We need the two-armed lever that lowers the nozzles of a placement head, one at a time. It swings 50 degrees each way on a stepper's shaft. Distances are forward from the mounting plate's face, and across from the shaft's axis.

The shaft is 5 mm and ends at 14. It has a flat 0.3 deep and 4 long, centred at 5.8 and facing up with the lever level. A spacer tube on the shaft ends at 2.3 and sets the lever's depth.

Each arm carries a roller 23 from the axis: a 4 mm bore bearing 5 wide, on a shim 0.5 thick whose back is at 9.3. An M4 × 10 screw holds it.

The arms sweep between spring pins that reach out to 3.6 and slides that begin at 10. The motor can give 0.44 N m, so 19 N at a level roller. 600 a year; both arms must match.

Between the pins and the slides there are 6.4 mm for a moving arm. I make it 4.5 thick, from 4.8 to 9.3, which leaves 1.2 behind and 0.7 in front. An M4 × 10 screw through roller and shim then ends flush with the arm's back.

The lever is milled from 6061-T6 and anodised. The 5.02 bore and both M4 threads are cut in one set-up, so the arms come out equal and both nozzles get the same stroke.

The hub is 14 wide and 7 deep, so it reaches back to the spacer at 2.3. An M3 set screw enters from above at half its depth, right over the shaft's flat.

The bar is 11 high and 54 long, with ends rounded at 4. At 0.44 N m, the section through the bore carries about 6 MPa, counting only the 4 mm of depth beside the set-screw hole. Strength is no issue; the height gives room for the bore and threads.

The part in build123d (millimetres):

```python
"""Rocker. The front face is at z = 0, the hub behind it."""

from build123d import *

LEFT, RIGHT = SIDES = (-1, 1)
EDGE = 0.3  # lead-in at the back of the shaft's bore
SHAFT_D = 5
ARM = 23
ROCKER_H = 11
ROCKER_T = 4.5
ROCKER_END = 4
ROCKER_R = 4
HUB_W, HUB_T = 14, 7
ROCKER_BORE = SHAFT_D + 0.02
ROLLER_BORE = 4
DOWN = (Align.CENTER, Align.CENTER, Align.MAX)


def mirrored(points):
    return [(s * a, b) for s in SIDES for a, b in points]


with BuildPart() as rocker:
    with BuildSketch():
        RectangleRounded(2 * (ARM + ROCKER_END), ROCKER_H, ROCKER_R)
    extrude(amount=-ROCKER_T)
    Box(HUB_W, ROCKER_H, HUB_T, align=DOWN)
    Hole(ROCKER_BORE / 2)
    with Locations(Location((0, 0, -HUB_T), (180, 0, 0))):
        CounterSinkHole(ROCKER_BORE / 2, ROCKER_BORE / 2 + EDGE, 1, 90)
    with Locations(*mirrored([(ARM, 0)])):
        Hole(ROLLER_BORE / 2)
    with Locations(Plane((0, ROCKER_H / 2, -HUB_T / 2), z_dir=(0, 1, 0))):  # set screw
        Hole(3 / 2, ROCKER_H / 2)

result = rocker.part
```
